Two of these, inside an oven door, carry the outer glass with its handle. 24,000 a year.

- Datum: the axis of a handle post, at the back of the washer behind the glass.
- From there the post has a 10 mm neck 1.8 mm long, then a head 17 mm across and 2 mm thick, then a screw head 8 mm across and 3.1 mm high.
- The door's inner shell lies 35.4 mm behind the datum, flat and parallel to the glass.
- At assembly the glass, with both posts fitted, comes in 21 mm too high and moves straight down into place. Two screws through the shell's bottom edge then hold the trim on the glass's lower end, so the glass cannot rise again.
- Each part bears about 15 N of weight downward and 30 N of pull toward the room.
- The glass must be free to grow with heat.
- Warm inside the door; road vibration.

The post arrives from above with its head already on, so the seat is a slot open at the top. It is 11.5 mm wide: the 10 mm neck has 0.75 mm on each side for the glass to grow, and the 17 mm head still laps each edge by 2.75 mm against the pull. The slot's round end carries the post on the datum axis.

The slot sits in the base of a hat-shaped strip, 20 mm broad and 35.4 mm high, which spans the gap to the shell. Inside it is 23.6 mm wide, so the head clears both legs by over 3 mm. Two 13 mm feet take the spot welds.

The strip is 1.2 mm DC01 steel, formed on a multi-slide and enamelled with the door. Enamel adds 0.1 to 0.15 mm to each face, so the base is at most 1.5 mm thick and leaves the 1.8 mm neck at least 0.3 mm of play: the glass is held but not clamped. A 1.5 mm sheet would come out of the enamelling 1.7 to 1.8 mm thick. With 0.1 mm of play or none, it could clamp the glass or refuse the post.

The 30 N pull bends the base at under 40 MPa, and the enamelled slot still leaves the neck 0.6 mm on each side.

The model, in FreeCAD:

```python
"""Handle fork. The origin is the brief's datum; Y points up the door, Z from the glass to the shell."""

import FreeCAD as App
import Part
from FreeCAD import Vector

T_LINER = 0.8
T_BRACKET = 1.2  # at most 1.5 enamelled, for the post's 1.8 neck
T_GLASS = 4
FACE_Y = -26
GLASS_Y = FACE_Y + T_GLASS
PAN_Y1 = 15
POST_D = 10
WASHER_T = 0.8

top, slot = PAN_Y1 - T_LINER - GLASS_Y - WASHER_T - T_BRACKET, POST_D + 1.5

# Bent sheet. The metal lies left of the path; inside radii are 1 x t.
path = [(-26, top), (-13, top), (-13, 0), (13, 0), (13, top), (26, top)]
back = [
    (26, top + T_BRACKET),
    (13 - T_BRACKET, top + T_BRACKET),
    (13 - T_BRACKET, T_BRACKET),
    (-13 + T_BRACKET, T_BRACKET),
    (-13 + T_BRACKET, top + T_BRACKET),
    (-26, top + T_BRACKET),
]
points = [Vector(x, -10, z) for x, z in path + back]
profile = Part.Face(Part.makePolygon(points + points[:1]))
fork = profile.extrude(Vector(0, 20, 0))


def bend_edges(shape):
    """Edges along Y, without those at the ends of the flanges."""
    return [e for e in shape.Edges if e.BoundBox.YLength > 19 and abs(e.CenterOfMass.x) < 20]


# Inside of the bends
inside = [e for e in bend_edges(fork) if 0.1 < e.CenterOfMass.z < top + 0.1]
fork = fork.makeFillet(T_BRACKET, inside)

# Outside of the bends
outside = [e for e in bend_edges(fork) if not 0.1 < e.CenterOfMass.z < top + T_BRACKET - 0.1]
fork = fork.makeFillet(2 * T_BRACKET, outside)

# Open slot for the post
r = slot / 2
slot_y = (slot - POST_D) / 2
a, b = Vector(-r, slot_y, -4), Vector(r, slot_y, -4)
c, d = Vector(r, 20, -4), Vector(-r, 20, -4)
outline = Part.Wire([
    Part.Arc(a, Vector(0, slot_y - r, -4), b).toShape(),
    Part.LineSegment(b, c).toShape(),
    Part.LineSegment(c, d).toShape(),
    Part.LineSegment(d, a).toShape(),
])
post_slot = Part.Face(outline).extrude(Vector(0, 0, 8))

result = fork.cut(post_slot)
Part.show(result)
```
